A survey drone's 0.6 kg camera looks down through the belly. This part carries it, closes the opening round it, and comes down with it for service.

Measure from the lens axis, x across and y along the aircraft. The camera stands on four 10 mm dampers with M3 threads at x ±40, y ±30. Its 54 mm lens reaches down past the part and must be free to move on the dampers. The card slot, 24 mm long in y, is at x +39 and the USB socket at x -39. Fingers must reach both from below with everything in place.

Four M3 posts in the aircraft end at x ±45, y ±48. The belly opening is 104 x 113 mm with 6 mm corners. At 3.5 g the camera pulls with 21 N. Dry air, some dust. 400 a year.

A flat plate does the whole job, so I rout it from 2 mm phenolic laminate. At 103 x 112 mm it leaves 0.5 mm all round in the belly opening.

The lens hole is 58 mm, which gives the camera 2 mm to move in any direction. The two port windows are 16 x 32 mm, long enough for a 24 mm card with room for a fingertip.

Ports and lens lie close together, so only 2 mm of laminate remains between the lens hole and each window. I accept that, though bending does cross there. Each damper screw at x ±40, y ±30 is only 19 mm from its post at x ±45, y ±48, 18 mm of it along y, so a corner's 5.25 N bends the plate with 95 N mm. Even if the posts take up none of that, the 2 mm strip and the 4.5 mm strip outside the window share it: 6.5 x 2² / 6 = 4.3 mm³, so 22 MPa, where the laminate bears about 100 MPa.

All eight holes are 3.4 mm, so the plate finds its place on the posts without forcing.

The model, in OpenSCAD:

```openscad
// Camera tray. The camera stands on it; four thumb screws let both down out of the belly.

$fn = 192;

PLATE = 2;
M3_CLEAR = 3.4;
CAMERA_SCREWS = [80, 60];
LENS_D = 54;
PORT_X = 39;
CAMERA_TRAY = [103, 112];
CAMERA_WINDOW = [16, 32];
CAMERA_POSTS = [90, 96];

function grid(size) =
    [for (sx = [1, -1], sy = [1, -1]) [sx * size[0] / 2, sy * size[1] / 2]];

module rounded_rectangle(size, r) {
    offset(r = r)
        square([size[0] - 2 * r, size[1] - 2 * r], center = true);
}

linear_extrude(height = PLATE, center = true)
    difference() {
        rounded_rectangle(CAMERA_TRAY, 6);
        circle(r = LENS_D / 2 + 2);
        for (s = [1, -1])
            translate([s * PORT_X, 0])
                rounded_rectangle(CAMERA_WINDOW, 5);
        for (p = concat(grid(CAMERA_SCREWS), grid(CAMERA_POSTS)))
            translate(p)
                circle(d = M3_CLEAR);
    }
```
